- Needed: 1,500 a year, to clamp the outer ring of a lead screw's bearing into its seat, in a small dosing pump.
- Bearing: outer ring 14 mm, inner ring 7.6 mm and turning. The outer ring stands 0.08 to 0.2 mm above the boss round it.
- The 8 mm screw rises through the middle.
- Boss: two M2.5 threads, 10 mm either side of the axis.
- Load: up to 290 N upward, when the drive stalls at its lower stop.
- Above: the nut's flange, 24 mm long over the two threads and 12.4 mm wide, comes down to 2.8 mm above the bearing's face.
- In front: a carriage passes 9.5 mm from the axis. Behind: a motor stands 16 mm from it.
- Indoors, dry.

The nut decides the shape. It comes down over both screws and leaves 2.8 mm, so there is no room for heads on top of a plate. A flat plate of 2 mm with countersunk screws keeps 0.8 mm free.

Flat and thin means laser-cut 304, with the two countersinks cut afterwards. The 11.6 mm hole covers the outer ring's edge and stays 2 mm clear of the inner ring all round.

The ring stands proud of the boss, so the plate presses on the ring and not on the boss. Tightened in turn to 0.15 N m, the two screws should clamp with about 450 N, which is more than the 290 N of a stall.

The outline narrows towards the screws. Its front edge lies 8.7 mm from the axis, 0.8 mm clear of the carriage.

The model, in FreeCAD:

```python
"""Bearing retainer."""

import FreeCAD as App
import Part
from FreeCAD import Vector

CLEARANCE = {2: 2.2, 2.5: 2.9, 3: 3.4}
COUNTERSINK = {2.5: 5.1, 3: 5.9}  # diameter at the face, ISO 7046 heads
BEARING_LIP_D = 11.6
RETAINER_T, RETAINER_SCREWS = 2, [(0, -10), (0, 10)]  # countersunk, clear of the nut at the end of its travel
PLATE_X = (-14, -8.7, 15, 58)
PLATE_BOSS = [(9, 5, 6), (3, 13.5, 3), (-3, 13.5, 3), (PLATE_X[1], 5, 6)]  # one half, with corner radii


def plate(corners, thickness):
    """A polygonal plate; the third number at a corner is its radius."""
    points = [Vector(x, y, 0) for x, y, r in corners]
    shape = Part.Face(Part.makePolygon(points + points[:1])).extrude(Vector(0, 0, thickness))
    for x, y, r in corners:
        middle = Vector(x, y, thickness / 2)
        shape = shape.makeFillet(r, [e for e in shape.Edges if e.CenterOfMass.distanceToPoint(middle) < 1e-4])
    return shape


def about_x(half):
    return half + [(x, -y, r) for x, y, r in half[::-1]]


def countersunk_hole(size, d, depth, position):
    """The cutter of a countersunk hole, down from its mouth at position."""
    mouth = (COUNTERSINK[size] - d) / 2
    bore = Part.makeCylinder(d / 2, depth - mouth, position - Vector(0, 0, depth))
    sink = Part.makeCone(d / 2, COUNTERSINK[size] / 2, mouth, position - Vector(0, 0, mouth))
    return bore.fuse(sink)


retainer = plate(about_x(PLATE_BOSS), RETAINER_T)
retainer = retainer.cut(Part.makeCylinder(BEARING_LIP_D / 2, RETAINER_T))
for x, y in RETAINER_SCREWS:
    retainer = retainer.cut(countersunk_hole(2.5, CLEARANCE[2.5], RETAINER_T, Vector(x, y, RETAINER_T)))

result = retainer
Part.show(result)
```
